This tray holds a drone's cell and charger, slides into the tail and locks by itself. Datum: the craft's centre plane, tail toward +y, floor at z 0, mm.

The bay is 30.1 wide, z 14 to 30.45, from y -22 to the tail, which bows outward at radius 116 and reaches y 55 in the middle. Four plug blades enter 5 deep at the front, z 27.1, into an 11 wide socket. The bay's floor has catch windows at |x| 6.2 to 9.3, ending at y 49.3, with a thumb recess between, and a rail from x 12.1 to 13.3, 1.4 high, that must admit the pack one way only.

Inside: a cell, 27 x 55.5 x 11.3, centred at y 23.25, underside z 16.9, which nothing hard may press; and a board, 26.6 x 14, centred at y -13.7, underside z 24.2, with a micro-USB socket to the left at y -12.5. A lid closes the tray at z 29.2; its wall at y 51.8 reaches down to z 16.75.

Children release it by thumb. 50,000 a year.

The latch has to be part of the tray, with no spring to lose, so I mould the whole in PC-ABS with 1 mm walls.

A tongue of the floor, 18 mm wide and 1.3 mm thick, is cut free by a 0.6 mm slit. Its two barbs stand 0.85 mm proud, 14 mm from the root. Lifting them strains the root by 3 x 1.3 x 0.85 / (2 x 14²) = 0.85 %, and should take 5 to 7 N, to be tested. The tongue meets the lid's wall before it can reach the cell. Two ribs tell the thumb where to press, and a lip behind them draws the pack out.

The cell lies on side supports, clear of the tongue, and a partition keeps it from the board, which rests on ledges. One lower edge has a rebate for the rail, so a pack turned over is blocked.

The openings for the two sockets run up to the rim, with edges leaning 3.2 degrees, so the mould needs no slide.

The model, in CadQuery:

```python
"""Battery case. The latch is a tongue of the floor. 5 to 7 N should lift its barbs out of the bay's floor, and it then meets a wall of the lid, short of the cell."""

import math

import cadquery as cq

DRAFT = 0.8
SHUT_OFF = 3.2  # the lean of a window's edge where the mould's halves close on each other
SMALL_COVE = 0.5
RIB = 1.0
TAIL_Y, TAIL_R = 55, 116
FLOOR_Z = 14.0
PACK_HALF, PACK_FRONT, PACK_LOW, PACK_TOP, PACK_WALL = 14.8, -22, FLOOR_Z, 30.2, 1.0
KEY_X = 12.1
KEY_H = 1.4
CELL_Z = 16.9
CELL_RIB_X = 11
PARTITION_Y, PARTITION_TOP = -6, 27.5  # between the cell and the board
LATCH_HALF = 9
LATCH_T = 1.3
LATCH_ROOT = 35
LATCH_END = 52.2
LATCH_SLIT = 0.6
BARB_X, BARB_Y, BARB_H, BARB_PLAY = (6.5, LATCH_HALF), 49, 0.85, 0.3
THUMB_HALF = 5.2
GRIP_Y = (47.4, 49.2)
GRIP_Z = 13.4
LIP_Z = 12.3
PACK_BOARD, PACK_BOARD_Y, PACK_BOARD_Z = (26.6, 14, 1.0), -13.7, 24.2
CONNECTOR_W = 11
USB_Y = -12.5
CELL_TAB = (10.9, -11)
CELL_LEAD = 1.8
CHARGER_VENT_X, CHARGER_VENT_Y = (-4.8, -2.4, 0), (-14, -9)


def about(middle, size):
    return middle - size / 2, middle + size / 2


def rib(x, y, root, tip, draft=DRAFT):
    """A straight rib or pocket, of these sizes at its tip."""
    spread = 2 * abs(tip - root) * math.tan(math.radians(draft))
    return (
        cq.Workplane("XY", origin=(sum(x) / 2, sum(y) / 2, root))
        .rect(x[1] - x[0] + spread, y[1] - y[0] + spread)
        .extrude(tip - root, taper=draft)
    )


def block(x, y, z):
    return cq.Workplane("XY", origin=(x[0], y[0], z[0])).box(x[1] - x[0], y[1] - y[0], z[1] - z[0], centered=False)


def pack_plan(by=0, r=1.6):
    """The pack's outline, moved inward and rounded at its corners."""
    radius = TAIL_R + PACK_HALF**2 / (4 * TAIL_R)
    tail = TAIL_Y - 0.1
    x, front = PACK_HALF - by, PACK_FRONT + by
    y = tail - radius + math.sqrt((radius - by) ** 2 - x**2)
    return (
        cq.Sketch()
        .segment((-x, front), (x, front))
        .segment((x, front), (x, y))
        .arc((x, y), (0, tail - by), (-x, y))
        .segment((-x, y), (-x, front))
        .assemble()
        .vertices()
        .fillet(r)
    )


def is_ridge(edge):
    """The sharp edges of the room that become inside corners of the moulding."""
    at, box = edge.Center(), edge.BoundingBox()
    if at.z > PARTITION_TOP - 1:
        return False
    if box.zlen > 0.1:  # upright, at a rib or the partition
        return abs(at.x) < 12 or abs(at.y - PARTITION_Y) < 1
    along_rib_top = at.z > CELL_Z - 0.1 and abs(at.x) < 12 and box.ylen > 5
    return not along_rib_top


rim, floor = PACK_TOP - PACK_WALL, PACK_LOW + PACK_WALL

room = (
    cq.Workplane("XY", origin=(0, 0, rim))
    .placeSketch(pack_plan(PACK_WALL, PACK_WALL))
    .extrude(floor - rim, taper=DRAFT)
)
for x in (about(CELL_RIB_X, RIB), (-16, RIB / 2 - CELL_RIB_X)):  # the cell lies on these, clear of the latch
    room = room.cut(rib(x, (PACK_FRONT, TAIL_Y), PACK_LOW, CELL_Z))
room = room.cut(rib((-16, 16), about(PARTITION_Y, RIB), PACK_LOW, PARTITION_TOP))
room = room.edges().filter(is_ridge).fillet(SMALL_COVE).mirror("YZ")
room = room.cut(
    rib(about(0, 2 * LATCH_HALF + LATCH_SLIT), (LATCH_ROOT - 4, LATCH_END + LATCH_SLIT / 2), PACK_LOW, PACK_LOW + LATCH_T)
)
for y in about(PACK_BOARD_Y, PACK_BOARD[1] - 1.6):  # ledges for the board
    for x in ((PACK_BOARD[0] / 2 - 1.3, 16), (-16, 1.3 - PACK_BOARD[0] / 2)):
        room = room.cut(rib(x, about(y, RIB), PACK_LOW, PACK_BOARD_Z))
for x in (-CELL_TAB[0], CELL_TAB[0]):  # the cell's leads cross the partition
    room = room.union(
        rib(about(x, CELL_LEAD + 0.4), about(PARTITION_Y, RIB + 0.3), rim, PACK_BOARD_Z - CELL_LEAD - 0.4)
    )

key_rebate = (
    block((KEY_X - BARB_PLAY, 20), (-30, 60), (PACK_LOW - 0.1, PACK_LOW + KEY_H + BARB_PLAY))
    .faces(">Z")
    .edges()
    .fillet(SMALL_COVE)
)

slit_z = (PACK_LOW - 1, PACK_LOW + LATCH_T + 0.1)
slit = block(about(0, 2 * (LATCH_HALF + LATCH_SLIT)), (LATCH_ROOT, LATCH_END + LATCH_SLIT), slit_z).cut(
    block(about(0, 2 * LATCH_HALF), (LATCH_ROOT - 1, LATCH_END), slit_z)
)

charger_vents = (
    cq.Workplane("XY", origin=(0, sum(CHARGER_VENT_Y) / 2, PACK_LOW - 0.5))
    .pushPoints([(x, 0) for x in CHARGER_VENT_X])
    .rect(1.2, CHARGER_VENT_Y[1] - CHARGER_VENT_Y[0])
    .extrude(floor - PACK_LOW + 0.6)
    .edges("|Z")
    .fillet(0.5)
)

case = (
    cq.Workplane("XY", origin=(0, 0, rim))
    .placeSketch(pack_plan())
    .extrude(PACK_LOW - rim, taper=DRAFT)
    .cut(room)
    .cut(key_rebate)
    .cut(slit)
    .cut(charger_vents)
)

for x in (BARB_X[0], -BARB_X[1]):
    barb = (
        cq.Workplane("YZ", origin=(x, 0, 0))
        .polyline([(BARB_Y - 3, PACK_LOW), (BARB_Y - 0.8, PACK_LOW - BARB_H), (BARB_Y, PACK_LOW - BARB_H), (BARB_Y, PACK_LOW)])
        .close()
        .extrude(BARB_X[1] - BARB_X[0])
    )
    case = case.union(barb)

ribs = [*((y, GRIP_Z) for y in GRIP_Y), (LATCH_END - RIB / 2, LIP_Z)]  # the thumb presses on two ribs, and draws the pack out by the lip behind them
for y, z in ribs:
    case = case.union(block(about(0, 2 * (THUMB_HALF - 0.5)), about(y, RIB), (z, PACK_LOW)))

# For the battery's socket and the micro-USB socket.
top = PACK_BOARD_Z + PACK_BOARD[2]
case = case.cut(
    rib(about(0, CONNECTOR_W + 0.2), (PACK_FRONT - 1, PACK_FRONT + PACK_WALL + 1), PACK_TOP, top, SHUT_OFF)
).cut(
    rib((PACK_HALF - PACK_WALL - 1, PACK_HALF + 1), about(USB_Y, 8.6), PACK_TOP, top - 0.4, SHUT_OFF)
)

result = case
```
